A small plastic cup swings in a window of a bingo cage's wire drum and lifts out one ball per turn. Two of these parts, facing each other, are its hinge pins.

Datum: the drum's centre, with z along the axle and r outward through the window's middle.

- Hinge axis: parallel to the axle, at r 64.5.
- The cup bears on the pin from z 15 to 16.5, in a 2.8 mm bore that ends blind at z 11.5. The pin is coated, 0.06 mm thick.
- Available supports, all 2.2 mm steel wire: hoops at z 26, r 67.6 and z 39, r 65.9; rings at z 45.9, r 45.5 and 59. The part lies inside them. Joined crossings sink 0.29 mm.
- Pressing the cup on puts up to 20 N across each pin.
- 200,000 a year, for indoor use.

The 2.8 mm bore suits a 2.2 mm wire with its coat, and the supports are the same kind of wire. A bent piece of S235 welded to all four is therefore the plainest pin.

It is an L. One leg runs at z 44 from r 40, under both rings, to a 4 mm bend. The other follows the slope of the two hoops from inside. Left straight, it would pass outside the wanted axis, so between z 24 and 18.5 it steps in by 1.5 mm. The last 5.5 mm are parallel to the axle and end at z 12.5, which leaves the cup 1 mm of float.

The pin is a cantilever from the hoop at z 26. With 20 N in the middle of the bearing, 10.25 mm away, the wire sees 205 N mm. Its modulus is 1.05 mm³, so the stress is about 196 MPa, under the 235 MPa yield but not by much.

CAD program (CadQuery, mm):

```python
"""Cup pivot."""

from math import acos, atan2, cos, sqrt, tan
import cadquery as cq

wire_d = 2.2
setdown = 0.29  # wires sink into each other where they are welded
drum_r, barrel_r, hoop_pitch = 69, 250, 13
leg_z, rib_bend = 44, 4
pivot_end, pivot_kink_z = 40, 24
pivot_r, pivot_jog_z = 64.5, 18.5  # the pivots step in, so that a ball which drops over the window's edge meets the cup's mouth
pivot_tip_z = 12.5


def hoop_r(n):
    """Radius of the nth hoop from the middle; they lie on a bow of radius barrel_r."""
    return drum_r - barrel_r + sqrt(barrel_r**2 - (n * hoop_pitch) ** 2)


crossing = wire_d - setdown
end_z = 3 * hoop_pitch
pivot_slope = atan2(hoop_r(2) - hoop_r(3), hoop_pitch)
pivot_kink_r = hoop_r(3) - crossing / cos(pivot_slope) + (end_z - pivot_kink_z) * tan(pivot_slope)


def bent(start, *corners):
    """A wire's centre line from start, through (corner, bend radius) pairs, to the last point."""
    *corners, end = corners
    points = [cq.Vector(*p) for p in (start, *(c for c, _ in corners), end)]
    line = cq.Workplane("XZ").moveTo(*start)
    for before, corner, after, (_, radius) in zip(points, points[1:], points[2:], corners):
        into, out = (corner - before).normalized(), (after - corner).normalized()
        back = radius * tan(acos(into.dot(out)) / 2)
        bend_start, bend_end = corner - into * back, corner + out * back
        line = line.lineTo(bend_start.x, bend_start.y).tangentArcPoint((bend_end.x, bend_end.y), relative=False)
    return line.lineTo(*end).wire()


def pivot_path():
    corner = pivot_kink_r - (leg_z - pivot_kink_z) * tan(pivot_slope)
    return bent(
        (pivot_end, leg_z),
        ((corner, leg_z), rib_bend),
        ((pivot_kink_r, pivot_kink_z), rib_bend),
        ((pivot_r, pivot_jog_z), rib_bend),
        (pivot_r, pivot_tip_z),
    )


result = cq.Workplane("YZ", origin=(pivot_end, 0, leg_z)).circle(wire_d / 2).sweep(pivot_path())
```
